On each side of the toy robot's head sits a round white ornament that suggests a hinge. It doesn't have to turn or carry anything, but children will pick at it, and it must not come off.

The head is a black shell in two halves, upper and lower, with a side wall 1.3 mm thick. When the halves close they form a round hole 4.1 mm across, its centre on the seam. The head is 16.2 mm high there, but its edges are rounded by 3 mm, so the wall is flat over only 10.2 mm of that height. The ornament may stand out by 3 mm at most. The space behind the wall is free for 5 mm. It should go in while the head is being closed, with no glue and no screw. We need 100,000 a year.

Because the head closes around the hole, the halves themselves can hold the ornament. It gets a 4 mm stem between the disc outside and a 6 mm collar inside. The collar can't pass the 4.1 mm hole, so a pull can't remove it without opening the head.

The neck is 1.45 mm long, which leaves 0.15 mm of play on the 1.3 mm wall. The disc is 13 mm across and domed to 1.7 mm, with a softened front edge. Above and below it reaches 1.4 mm past the flat of the wall, and there the head's rounding falls away by 0.35 mm or more behind the rim. A fingernail can get in under it, so it is the collar that keeps the disc on, not the shape of its edge.

It is injection moulded in ABS. The neck is narrower than both its ends, so two slides form it. A 2 mm bore through the stem leaves a 1 mm wall and keeps a thick lump, with its sink mark, from behind the visible face.

The part in CadQuery (millimetres):

```python
"""Side disc. z = 0 is the back of the disc; the head's halves close on its stem, between disc and collar."""

import math
import cadquery as cq

DISC_D, DISC_RIM, DISC_H = 13, 0.7, 1.7
HEAD_WALL = 1.3
STEM_D, NECK_L, COLLAR_D, COLLAR_T = 4, HEAD_WALL + 0.15, 6, 1

# The domed face is level at the axis and falls to the rim.
rim_z = DISC_RIM + 0.3
drop = DISC_H - rim_z
dome_r = ((DISC_D / 2) ** 2 + drop**2) / (2 * drop)
half_angle = math.atan(drop / (DISC_D / 2))
dome_mid = (dome_r * math.sin(half_angle), DISC_H - dome_r * (1 - math.cos(half_angle)))

disc = (
    cq.Workplane("XZ")
    .moveTo(0, DISC_H)
    .threePointArc(dome_mid, (DISC_D / 2, rim_z))
    .lineTo(DISC_D / 2, 0)
    .lineTo(0, 0)
    .close()
    .revolve(360, (0, 0, 0), (0, 1, 0))
    .faces("%CYLINDER")
    .edges(">Z")
    .fillet(0.3)
)

stem = cq.Workplane("XY").circle(STEM_D / 2).extrude(-NECK_L)
collar = cq.Workplane("XY").workplane(offset=-NECK_L).circle(COLLAR_D / 2).extrude(-COLLAR_T)
bore = cq.Workplane("XY").circle((STEM_D - 2) / 2).extrude(-NECK_L - COLLAR_T)

result = disc.union(stem).union(collar).cut(bore)
```
